We need a cover that keeps spatter and grinding dust off the linear guide of a robot's floor rail. Rail sections are 1,998 mm long, with a cover on each side, and covers meet end to end: 2,400 a year.

Measure outward from the outer face of the rail beam and upward from its line of four M6 threads, which lie 300 and 900 mm either side of the section's middle. The beam's top is at 57 mm. The guide stands from 12 to 46 mm inside the face, up to 105 mm. The moving carriage plate reaches 9 mm outside the face, between heights 128 and 147, with screw heads up to 155, and must run freely under the cover. Equipment on the carriage starts 65 mm inside the face. The rail's feet end 59 mm outside it; stay within that.

At 2,400 a year and 2 m each this is nearly 5 km of one constant profile, so I roll-form it from 1.52 mm S235 coil and powder coat it.

The profile starts flat on the beam, leans out at 45° to clear the carriage edge, rises, and turns in as a roof. The wall's inner face is 49 mm out, which leaves 40 mm beside the carriage. The roof's underside is at 162 mm, 15 mm above the plate and 7 mm above its screw heads. Its lip ends 56 mm inside the beam face, so it reaches 10 mm past the guide and stays about 10 mm short of the equipment.

The cover is 1,996 mm long, 2 mm less than the section, so neighbours don't jam. The four M6 holes are slots, 6.6 by 11.6 mm along the rail, so each cover can be shifted until the gaps are even.

CAD program (CadQuery, mm):

```python
"""Guide cover.

x runs along the rail from the section's middle, y = 0 is the rail's centre line and z = 0 the underside of its feet.
The beam's outer face is at y = -400.8, with outward toward -y, and its line of threads is at z = 162.
"""

import math
import cadquery as cq

CLEARANCE = {3: 3.4, 4: 4.5, 5: 5.5, 6: 6.6, 8: 9, 10: 11, 12: 13.5, 16: 18}
THIN = 1.52

BEAM_Y = 350
BEAM = (101.6, 203.2, 4.76)
BEAM_SIDE = BEAM_Y + BEAM[0] / 2
GUIDE_COVER_Y, GUIDE_COVER_Z = (345, 450), (150, 180, 324)  # lip and outer wall; lower edge, knee and roof: the edge of the carriage runs under it
GUIDE_COVER_PLAY = 5  # its screws sit in slots along the rail
SHEET_LENGTH = 1996
GUIDE_COVER_SCREWS = [(x, GUIDE_COVER_Z[0] + 12) for x in range(-900, 901, 600)]  # M6

(lip, wall), (edge, knee, roof) = GUIDE_COVER_Y, GUIDE_COVER_Z
shoulder = knee + wall - BEAM_SIDE
miter = THIN * math.tan(math.radians(22.5))  # shift of the outer corners at the 45 degree bends

right = [(-BEAM_SIDE, edge), (-BEAM_SIDE, knee), (-wall, shoulder), (-wall, roof), (-lip, roof)]
left = [
    (-BEAM_SIDE - THIN, edge),
    (-BEAM_SIDE - THIN, knee - miter),
    (-wall - THIN, shoulder - miter),
    (-wall - THIN, roof + THIN),
    (-lip, roof + THIN),
]

cover = cq.Workplane("YZ").polyline(right + left[::-1]).close().extrude(SHEET_LENGTH / 2, both=True)

# bends: inner radius THIN, outer radius 2 * THIN
for inner, outer in [(left[1], right[1]), (right[2], left[2]), (right[3], left[3])]:
    cover = cover.edges(cq.selectors.NearestToPointSelector((0, *inner))).fillet(THIN)
    cover = cover.edges(cq.selectors.NearestToPointSelector((0, *outer))).fillet(2 * THIN)

slots = (
    cq.Workplane("XZ")
    .workplane(offset=BEAM_SIDE)
    .pushPoints(GUIDE_COVER_SCREWS)
    .slot2D(GUIDE_COVER_PLAY + CLEARANCE[6], CLEARANCE[6])
    .extrude(THIN)
)

result = cover.cut(slots)
```
